- Top deck of a subsea magnetic anchor; it ties the grip, the release nut and the frame together. Datum: plate centre, x across, y along.
- Below: a frame 320 x 278 mm, corner radius 20, fixed for good. Its side rails are 8 thick and its end members 15. The end members have 5.2 mm locating holes at (±60, ±131.5).
- Above, at (±125, 0): two 70 mm flanges with M6 holes every 45° on a 56 mm circle. Each pulls up with 15.7 kN and must flood and drain through the plate.
- The same flange pattern at (±125, ±80), for other tools.
- At (0, -155): a 75 mm release nut pulling up with 14.9 kN. M8 bolts at (±28, -155), (±19.8, -174.8) and (0, -127); a 24 mm collar passes through. A mirrored seat at +155.
- Seawater; carried by a robot arm, so light.
- 60 a year.

The plate has to spread three pulls into a frame that runs only round its edge. I laser cut it from 10 mm stainless steel 316, which suits 60 a year and seawater and can be welded to the frame.

Ten millimetres gives each M6 thread 1.7 diameters; six bolts share 15.7 kN, 2.6 kN each. The outer hole on the flange's x line would come at x = 153, on top of the side rail, so it is left out, and so is the one opposite.

The ends run out to noses of radius 37.5 that match the nut's flange. Each has a 25 mm hole for the collar. Four M8 holes are clear and the fifth, above the end member, is tapped, since no nut fits there.

A 180 x 248 mm window takes out about 3.5 kg and ends flush with the end members, so they can be welded along it. Blind holes take the 5 mm dowels, and a 4 mm hole drains each joint.

The model, in FreeCAD:

```python
"""Tool plate. A nut seat on each nose, and three six-hole M6 patterns on each side."""

import math
import FreeCAD as App
import Part
from FreeCAD import Vector

MODULE_PITCH = 250
MODULE_L = 280
THRUST_WASHER = (10.2, 18, 0.5)  # bore, outside, thickness
END_FLOAT = 0.5  # play at each end of the frame; takes up its weld shrinkage
HINGE_GAP = THRUST_WASHER[2] + END_FLOAT
PLATE_W = 320
PLATE_T = 10
CORNER_R = 20
FRAME_L = MODULE_L - 2 * HINGE_GAP
CROSS_T = 15  # flush with the window
FRAME_DOWEL_D, FRAME_DOWEL_L, FRAME_DOWEL_X = 5, 10, 60
DOWEL_ROOM = 0.5
WINDOW_W, WINDOW_L, WINDOW_R, WINDOW_BLEND = 180, FRAME_L - 2 * CROSS_T, 20, 3
SCREW_Y = 155
SCREW_HOLE = 25
TOOL_PATTERN_Y = 80
DRAIN_D = 4  # floods and drains each flex joint
BOLT_CIRCLE = 56
FLANGE_BOLT_D = 6
FLANGE_ANGLES = list(range(0, 360, 45))
PLATE_ANGLES = [a for a in FLANGE_ANGLES if a % 180]
NUT_D = 75
NUT_BOLT_D = 8
NUT_HOLE = 8.5
NUT_THROUGH_ANGLES = [180, 225, 315, 0]
NUT_TAPPED_ANGLE = 90  # this bolt stands over the end member, so it is short and goes into a thread


def polar(radius, angle, x=0, y=0):
    return x + radius * math.cos(math.radians(angle)), y + radius * math.sin(math.radians(angle))


def bolt_circle(angles, x=0, y=0):
    return [polar(BOLT_CIRCLE / 2, a, x, y) for a in angles]


def tan(angle):
    return math.tan(math.radians(angle))


def corners(solid, *points):
    """The upright edges of a plate that lie nearest to these points."""
    uprights = [e for e in solid.Edges if abs(e.CenterOfMass.z - PLATE_T / 2) < 0.01]
    return [min(uprights, key=lambda e: math.hypot(e.CenterOfMass.x - x, e.CenterOfMass.y - y)) for x, y in points]


def drilled(diameter, depth):
    """The room that a twist drill leaves below Z = 0."""
    down = Vector(0, 0, -1)
    hole = Part.makeCylinder(diameter / 2, depth, Vector(0, 0, 0), down)
    point = Part.makeCone(diameter / 2, 0, diameter / 2 / tan(59), Vector(0, 0, -depth), down)
    return hole.fuse(point)


TOOL_HOLES = [p for x in (-MODULE_PITCH / 2, MODULE_PITCH / 2) for y in (-TOOL_PATTERN_Y, 0, TOOL_PATTERN_Y) for p in bolt_circle(PLATE_ANGLES, x, y)]
SEAT_THROUGH_HOLES = [(x, end * y) for end in (1, -1) for x, y in bolt_circle(NUT_THROUGH_ANGLES, 0, -SCREW_Y)]
SEAT_TAPPED_HOLES = [(x, end * y) for end in (1, -1) for x, y in bolt_circle([NUT_TAPPED_ANGLE], 0, -SCREW_Y)]
FRAME_DOWELS = [(x, end * (FRAME_L - CROSS_T) / 2) for end in (-1, 1) for x in (-FRAME_DOWEL_X, FRAME_DOWEL_X)]
FRAME_DOWEL_DEPTH = FRAME_DOWEL_L / 2 + DOWEL_ROOM
DRAINS = [(-MODULE_PITCH / 2, 0), (MODULE_PITCH / 2, 0)]

corner_x, corner_y = PLATE_W / 2 - CORNER_R, FRAME_L / 2 - CORNER_R
reach = math.hypot(corner_x, SCREW_Y - corner_y)
slope = math.degrees(math.atan2(SCREW_Y - corner_y, corner_x) + math.asin((NUT_D / 2 - CORNER_R) / reach))
tip = SCREW_Y + NUT_D / 2 / math.cos(math.radians(slope))
side = tip - PLATE_W / 2 * tan(slope)

window = Part.makeBox(WINDOW_W, WINDOW_L, PLATE_T, Vector(-WINDOW_W / 2, -WINDOW_L / 2, 0))
window = window.makeFillet(WINDOW_R, corners(window, *[(x * WINDOW_W / 2, y * WINDOW_L / 2) for x in (-1, 1) for y in (-1, 1)]))
window = window.cut([Part.makeCylinder(NUT_D / 2, PLATE_T, Vector(0, y, 0)) for y in (-SCREW_Y, SCREW_Y)])
window = window.makeFillet(WINDOW_BLEND, corners(window, *[(x * NUT_D / 2, y * WINDOW_L / 2) for x in (-1, 1) for y in (-1, 1)]))

outline = [(0, -tip), (PLATE_W / 2, -side), (PLATE_W / 2, side), (0, tip), (-PLATE_W / 2, side), (-PLATE_W / 2, -side)]
plate = Part.Face(Part.makePolygon([Vector(x, y, 0) for x, y in outline + outline[:1]])).extrude(Vector(0, 0, PLATE_T))
plate = plate.makeFillet(CORNER_R, corners(plate, *[(x * PLATE_W / 2, y * side) for x in (-1, 1) for y in (-1, 1)]))
plate = plate.makeFillet(NUT_D / 2, corners(plate, (0, -tip), (0, tip)))
plate = plate.cut(window)

holes = []
for places, diameter in (([(0, -SCREW_Y), (0, SCREW_Y)], SCREW_HOLE), (SEAT_THROUGH_HOLES, NUT_HOLE), (SEAT_TAPPED_HOLES, NUT_BOLT_D), (TOOL_HOLES, FLANGE_BOLT_D), (DRAINS, DRAIN_D)):
    holes += [Part.makeCylinder(diameter / 2, PLATE_T, Vector(x, y, 0)) for x, y in places]
dowel_hole = drilled(FRAME_DOWEL_D, FRAME_DOWEL_DEPTH).rotated(Vector(0, 0, 0), Vector(1, 0, 0), 180)
holes += [dowel_hole.translated(Vector(x, y, 0)) for x, y in FRAME_DOWELS]

result = plate.cut(holes)
Part.show(result)
```
